Four screws hold a drone's floating canopy to its plate through rubber dampers. Each needs a part that lets it be tightened without crushing the rubber. Heights are from the plate's underside.
- Plate: 1.5 mm thick with a 3.6 mm hole.
- Damper: silicone, 5.2 mm across, 1.6 mm thick below the plate as fitted; its ends have a 2.4 mm bore and should grip.
- Screw: M1.6 from below, head 3.2 mm across.
- Upper stop: the underside of a circuit board at 6.9 mm, with a 2.0 mm hole. On the way the part passes a 2.8 mm hole in a plastic frame.
- If the canopy is pulled upward, it must stay on the plate even if the rubber tears.
- 1,200 a year.

The clamping load should run from the screw's head to the circuit board through metal, so this is a flanged sleeve. At 1,200 a year it is a quick turning job in free-cutting C360 brass, from 5 mm rod whose drawn skin becomes the flange's rim.

The length is 0.6 mm of flange, 1.6 mm of rubber and 6.9 mm up to the board: 9.1 mm. The body is 2.5 mm across, 0.1 mm over the damper's bore, so the rubber grips it, and it still passes the 2.8 mm hole freely. The 1.7 mm bore clears the screw.

The 5 mm flange presses on nearly the whole damper and can't pass the plate's 3.6 mm hole. A 0.1 mm chamfer at the top eases it through the rubber. It leaves a bearing ring of only 2.0 to 2.3 mm on the board, so the screw needs a low torque.

The model, in CadQuery:

```python
"""Canopy spacer.

It stands on its flange at z = 0, which is 2.2 mm below the plate's underside.
PLATE_TOP and VIDEO_Z (the circuit board's underside) are heights above the ground that the drone stands on.
"""

import cadquery as cq

PLATE_TOP, PLATE_T = 31, 1.5
PLATE_UNDER = PLATE_TOP - PLATE_T
SPACER_D, SPACER_BORE = 2.5, 1.7  # the body, which the damper grips, and the screw's bore
VIDEO_Z = 36.4
DAMPER_T = 1.6
SPACER_FLANGE_D, SPACER_FLANGE_T = 5, 0.6
SPACER_FOOT = PLATE_UNDER - DAMPER_T - SPACER_FLANGE_T

spacer = (
    cq.Workplane("XY")
    .circle(SPACER_FLANGE_D / 2)
    .extrude(SPACER_FLANGE_T)
    .union(cq.Workplane("XY").circle(SPACER_D / 2).extrude(VIDEO_Z - SPACER_FOOT))
    .faces(">Z")
    .edges()
    .chamfer(0.1)
    .faces(">Z")
    .workplane()
    .hole(SPACER_BORE)
)

result = spacer
```
